A lifting frame slides 60 mm up and down this post on a bronze sleeve with a 30.1 mm bore. From the post's lower end, a foot grips the first 50 mm in a 29.96 mm bore, the sleeve's bearing length reaches from 116 to 219 mm when raised, and a deck comes down to 224.5 mm when lowered. The frame pushes sideways with up to 3.2 kN, taken at the bearing's upper end, the place is dry and dusty, and 3,000 posts are needed a year.

Bronze wants a hard, smooth partner, so I use hardened linear shafting, which is sold ground to h6. Only its ends are worked: faced to length, with a 1 mm chamfer to lead it into the foot and the sleeve.

The length is 220.5 mm. It covers the whole bearing when the frame is up, and leaves 4 mm under the deck when it is down.

The post is a cantilever from the top of its foot. At worst it bends with 3.2 kN × 169 mm = 541 N m, which is 204 MPa in a 30 mm shaft. A 25 mm shaft would see 353 MPa. There are no grooves or threads, as the press fit in the foot holds it and any notch would sit where the bending is highest.

CAD program (build123d, mm):

```python
"""Guide post. Linear shafting, sold ground to h6."""

from build123d import *

BASE_Z = 21
BASE_T = 5
FLOOR = BASE_Z + BASE_T
RIB = (30, 15)
RIB_TOP = FLOOR + RIB[1]
SEAT_STOCK = 2.5
GUIDE_D = 30
GUIDE_TOP = 263
POST_FOOT = (48, 54)
POST_DEPTH = 50
POST_FOOT_Z = RIB_TOP - SEAT_STOCK
POST_Z = POST_FOOT_Z + POST_FOOT[1] - POST_DEPTH


def turned(profile, mode=Mode.ADD):
    """A revolve of (radius, z) points about Z, on the part being built."""
    with BuildSketch(Plane.XZ) as section:
        Polygon(*profile, align=None)
    revolve(section.sketch, Axis.Z, mode=mode)


def bar_profile(diameter, length):
    r = diameter / 2
    return [(0, 0), (r - 1, 0), (r, 1), (r, length - 1), (r - 1, length), (0, length)]


with BuildPart() as post:
    turned(bar_profile(GUIDE_D, GUIDE_TOP - POST_Z))

result = post.part
```
